This is the container of a travel soap case, which doubles as the dish. It holds a round bar between two loose, soft pads.

- Stack, up from the inner floor: pad 0 to 5 mm, bar 5 to 28, pad 28 to 33. It may be squeezed by up to 3 mm in all.
- The pads are 60 mm square and stay put when squeezed 0.3 to 1 mm across. The bar is 46 mm wide.
- The lid stays attached for 1,000 openings, and takes a 15 N thumb push on its front when bent fully back.
- A thumb opens it at under 20 N; soapy, it holds against a 10 N pull.
- It keeps drained water in, stands rinsing at 60 °C, and shows whether soap is inside.
- Shut: within 80 x 80 x 40 mm. Mass: under 29 g.
- Tools part along one straight line, without side cores.
- 200,000 a year.

A lid that stays on, with no side cores for pin bores, points to one injection moulding in natural polypropylene, made lying open. A web 0.3 mm thick and 40 mm long joins the trays. Folded, its skin strains by about 30 %, which polypropylene survives. The land is sunk 0.3 mm below each rim, or the folded web would hold the rims apart.

The trays are 18 and 17 mm high, which leaves 31.6 mm inside for the 33 mm stack. Drafts of 1.5° and 2° narrow the pockets to 59.2 and 59.3 mm at their floors, so they pinch the pads.

For the latch, a rib on a 4 mm tab passes a bead on the base with 0.9 mm of overlap. The tab is too short to bend, so the front walls bow. A window behind the tab lets mould steel reach the rib's underside. The lid fills through the web, so its walls are 1.8 mm against the base's 2 mm. The floor is closed and holds the water.

The part in CadQuery (millimetres):

```python
"""Case. Base, hinge and lid in one; at lift 0 it lies flat, as it leaves the mould. The lid is scaled from its rear rim.

z = 0 is the underside of the base, 2 mm below the inner floor.
"""

import cadquery as cq
from math import atan, cos, pi, radians, sin, tan

size = 64  # square, at the rim
base_h = 18
lid_h = 17
corner_r = 3
wall = 2
floor = 2
taper = 1.5
lid_wall = 1.8
lid_top = 1.4
lid_taper = 2  # so that the thinner walls still pinch the pad
edge_r = 0.5
gate_y = -6  # past the middle, so that the melt reaches the whole web at once
dimple_d = 6
dimple_h = 0.6
lip_w = 0.8
lip_h = 1.4
lip_r = 0.3
lip_play = 0.3  # takes up 0.45 % of uneven shrinkage between lid and base
lip_root_r = 0.15
hinge_len = 40
hinge_offset = 1.25  # from each rear wall to the fold
lid_lift = 22  # the lid is moulded flat, and stays this far up once the web has been flexed
web = 0.3
land = 1.5
recess = 0.3  # of the land under the rims, so that the shut shoulders stay apart
groove_flat = 1  # keeps the web within 0.05 of its thickness over the whole land
groove_r = 0.75
groove_flare = 20
hinge_end_r = 1.4  # hollow ends, against tearing
tab_w = 16
tab_t = 1.4
tab_h = 4  # past the lid's rim
tab_corner_r = 1
tab_edge_r = 0.4
tab_blend_r = 0.5
tab_root = 4  # down the lid's wall
tab_gap = 1.2  # between tab and wall
catch_len = 10
catch_h = 1.05
catch_crest = 0.2
catch_sink = 0.1  # into its drafted wall
lead_angle = 45  # from the wall
hold_angle = 60  # from the wall
bead_drop = 1.3  # from the rim to the crest
window_w = 13  # lets the mould's steel reach the underside of the rib
half = size / 2
fold_y = half + hinge_offset
bite = lip_w / 2  # how far the hinge and the tab reach into a wall
fold_rise = land / pi - web / 2 - recess  # the land curls to a half circle about a line just over the rims
fold = cq.Location((0, fold_y, base_h + fold_rise))
overlap = 2 * catch_h - tab_gap
rib_z = 2 * fold_rise + bead_drop + catch_crest + overlap / tan(radians(hold_angle))  # shut, the holding faces touch


def lid_place(lift):
    """The middle of the lid's rim."""
    return fold * cq.Location((0, 0, 0), (1, 0, 0), lift) * cq.Location((0, fold_y, -fold_rise))


def drafted(sketch, height, angle=taper):
    """A sketch on z = 0, extruded up or down, that narrows as it goes."""
    return cq.Workplane("XY").placeSketch(sketch).extrude(height, taper=angle)


def outline(inset):
    """The rim's outline, moved inward."""
    side = size - 2 * inset
    return cq.Sketch().rect(side, side).vertices().fillet(corner_r - inset)


def tray(height, side_t, floor_t, angle):
    """An open tray with its rim at z = 0."""
    body = drafted(outline(0), -height, angle).faces("<Z").edges().fillet(edge_r)
    body = body.cut(drafted(outline(side_t), floor_t - height, angle))
    return body.faces("|Z").faces(">Z[1]").edges().fillet(edge_r)


def dome():
    """A shallow cap of a sphere on z = 0."""
    r = dimple_d / 2
    sphere_r = (r**2 + dimple_h**2) / (2 * dimple_h)
    mid = atan(dimple_h / r)  # half of the arc's angle
    return (
        cq.Workplane("XZ")
        .moveTo(0, 0)
        .lineTo(r, 0)
        .threePointArc((sphere_r * sin(mid), dimple_h - sphere_r * (1 - cos(mid))), (0, dimple_h))
        .close()
        .revolve(360, (0, 0, 0), (0, 1, 0))
    )


def catch():
    """A barb with rounded ends on the wall y = 0, facing -y: lead-in above, holding face below."""
    reach = catch_h + catch_sink
    top = catch_crest / 2 + reach / tan(radians(lead_angle))
    bottom = -catch_crest / 2 - reach / tan(radians(hold_angle))
    end = catch_len / 2 - reach
    section = [(catch_sink, top), (-catch_h, catch_crest / 2), (-catch_h, -catch_crest / 2), (catch_sink, bottom)]
    bar = cq.Workplane("YZ").polyline(section).close().extrude(end, both=True)
    tip = (
        cq.Workplane("YZ", origin=(end, 0, 0))
        .polyline(section)
        .close()
        .revolve(90, (catch_sink, 0, 0), (catch_sink, 1, 0))
    )
    return bar.union(tip).union(tip.mirror("YZ"))


def hinge_leaf():
    """One shoulder and half of the web, with the fold along x."""
    flare = radians(groove_flare)
    crown = (groove_flat / 2, -recess - web)
    flank = (crown[0] + groove_r * cos(flare), crown[1] - groove_r * (1 - sin(flare)))
    root = hinge_offset + bite
    foot = (root, flank[1] - (root - flank[0]) / tan(flare))
    mid = (flare + pi / 2) / 2
    leaf = (
        cq.Workplane("YZ")
        .moveTo(*crown)
        .lineTo(0, crown[1])
        .lineTo(0, -recess)
        .lineTo(land / 2, -recess)
        .tangentArcPoint((hinge_offset, 0), relative=False)
        .lineTo(root, 0)
        .lineTo(*foot)
        .lineTo(*flank)
        .threePointArc((crown[0] + groove_r * cos(mid), crown[1] - groove_r * (1 - sin(mid))), crown)
        .close()
        .extrude(hinge_len / 2 + hinge_end_r, both=True)
    )
    ends = (
        cq.Workplane("XY")
        .rarray(hinge_len + 2 * hinge_end_r, 1, 2, 1)
        .circle(hinge_end_r)
        .extrude(base_h, both=True)
    )
    return leaf.cut(ends)


def base_half():
    """The base, with the middle of its rim at the origin."""
    body = tray(base_h, wall, floor, taper)
    # Lip
    spread = lip_h * tan(radians(taper))
    opening = drafted(outline(wall - spread), -lip_h).translate((0, 0, lip_h))
    lip = drafted(outline(wall - lip_w), lip_h).cut(opening)
    body = body.union(lip).faces(">Z").edges().fillet(lip_r)
    rim = body.faces("|Z").faces(">Z[-2]").val()
    body = body.newObject(rim.innerWires()[0].Edges()).fillet(lip_root_r)
    # Catch bead
    body = body.union(catch().translate((0, -half, -bead_drop)))
    # Gate dimple, with the floor domed over it
    body = body.union(dome().translate((0, gate_y, floor - base_h)))
    return body.cut(dome().translate((0, gate_y, -base_h)))


def tab():
    """The snap tab, with the edge of the lid's rim along x."""
    tongue = (
        drafted(cq.Sketch().rect(tab_w, tab_t), tab_h)
        .translate((0, tab_gap + tab_t / 2, 0))
        .faces(">Z")
        .edges("<X or >X")
        .fillet(tab_corner_r)
        .faces(">Z")
        .edges("<Y or >Y")
        .fillet(tab_edge_r)
    )
    root_len = tab_gap + tab_t + bite
    root = drafted(cq.Sketch().rect(tab_w, root_len), -tab_root).translate((0, tab_gap + tab_t - root_len / 2, 0))
    # The window widens downward
    spread = tab_root * tan(radians(taper))
    window = (
        cq.Sketch()
        .rect(window_w + 2 * spread, 2 * (tab_gap + spread))
        .vertices()
        .fillet(tab_blend_r + spread)
    )
    root = root.cut(drafted(window, tab_root).translate((0, 0, -tab_root)))
    # Rib
    return tongue.union(root).union(catch().translate((0, tab_gap, rib_z)))


def lid_half():
    """The lid lying open, with the middle of its rim at the origin."""
    body = tray(lid_h, lid_wall, lid_top, lid_taper)
    # Rebate
    body = body.cut(drafted(outline(wall - lip_w - lip_play), -lip_h - lip_play))
    ledge = body.faces("|Z").faces(">Z[-2]").val()
    body = body.newObject(ledge.outerWire().Edges()).fillet(lip_r)
    # Latch
    body = body.union(tab().translate((0, half, 0)))
    leg_corners = cq.selectors.BoxSelector(
        (-tab_w, half - bite, -0.75 * tab_root), (tab_w, half, -0.25 * tab_root)
    )
    return body.edges(leg_corners).fillet(tab_blend_r)


lift = lid_lift
lid_scale = 1

lid = lid_half().translate((0, half, 0)).val().scale(lid_scale).translate(cq.Vector(0, -half, 0))
part = base_half().translate((0, 0, base_h)).union(lid.moved(lid_place(lift)))
# Hinge
leaf = hinge_leaf().val()
part = part.union(leaf.moved(cq.Location((0, fold_y, base_h), (0, 0, 1), 180)))
part = part.union(leaf.moved(lid_place(lift) * cq.Location((0, -fold_y, 0))))
# The web's bend, drawn as one short arc about the fold
if lift:
    bend = (
        cq.Workplane("XZ", origin=(0, fold_y, 0))
        .moveTo(0, base_h - recess - web / 2)
        .rect(hinge_len, web)
        .revolve(lift, (0, base_h + fold_rise, 0), (1, base_h + fold_rise, 0))
    )
    part = part.union(bend)

result = part
```
